- Spacer that ties together the two upright side plates of a quadcopter's camera pod, at three places.
- The plates' inner faces are 28 mm apart, which is also the width of the camera between them, so length matters.
- An M3 x 8 screw enters each end on the axis, through a 1.5 mm plate with a 3.2 mm hole.
- At the tightest of the three places a plate lies 3 mm above the axis.
- It should weigh little, and take repeated removal of the screws and knocks in crashes.
- Needed: 9,000 a year, for outdoor use in dry weather.

A round bar with a thread in each end is lathe work, and 9,000 a year suits bar-fed turning. I choose 6061 aluminium for low mass with threads that stand reuse, and anodise it.

The room above the axis allows 6 mm across; 5 mm leaves half a millimetre for a knurl to rise into, and 1 mm of wall round the M3 thread. The screws reach 6.5 mm in. The threads are 8 mm deep and the holes drilled to 9.5, so a screw never bottoms before it clamps. Between the two drill points some 7.5 mm stays solid.

The ends are faced to 28 mm and chamfered by 0.3 mm. That leaves a ring only 0.6 mm wide bearing on each side plate round its screw hole, so the screws should be tightened lightly and locked with adhesive.

Undoing one locked screw can turn the bar and free the other screw instead, and a smooth 5 mm bar is hard to hold. So a fine straight knurl over the middle 23 mm gives fingers or pliers a grip, with 2.5 mm left plain at each end. It is rolled at 0.6 mm pitch before the ends are drilled, while the bar is still solid. Rolling raises it to about 5.3 mm across, which clears the plate above by 0.35 mm; at no more than 5.5 mm it would still clear by 0.25 mm. Its grooves leave 0.85 mm of wall round the threads.

The model, in build123d:

```python
"""Standoff with a straight knurl between its plain ends."""

import math
from build123d import *

BAY = 28  # standard 28 mm camera bay
POST_D = 5
POST_CHAMFER = 0.3
POST_PLAIN = 2.5  # knurled, but for that length at each end
KNURL_D, KNURL_DEPTH, KNURL_GROOVES = 5.3, 0.3, 26  # as rolled into the 5 mm bar at 0.6 mm pitch
POST_THREAD, POST_CORE, POST_DRILLED = 8, 2.5, 9.5  # M3


def tapped_end(thread, drilled):
    """Half the section (r, depth) of a blind M3 hole, from the drill's point to its mouth."""
    point = POST_CORE / 2 / math.tan(math.radians(59))
    return [(0, drilled + point), (POST_CORE / 2, drilled), (POST_CORE / 2, thread), (1.5, thread), (1.5, 0)]


r, c = POST_D / 2, POST_CHAMFER
end = tapped_end(POST_THREAD, POST_DRILLED) + [(r - c, 0), (r, c), (r, POST_PLAIN), (KNURL_D / 2, POST_PLAIN)]
with BuildPart() as post:
    with BuildSketch(Plane.XZ):
        Polygon(*end, *[(x, BAY - z) for x, z in reversed(end)], align=None)
    revolve(axis=Axis.Z)
    with BuildSketch(Plane.XY.offset(POST_PLAIN)):  # the knurl's grooves
        with PolarLocations(KNURL_D / 2, KNURL_GROOVES):
            RegularPolygon(KNURL_DEPTH, 4)
    extrude(amount=BAY - 2 * POST_PLAIN, mode=Mode.SUBTRACT)

result = post.part
```
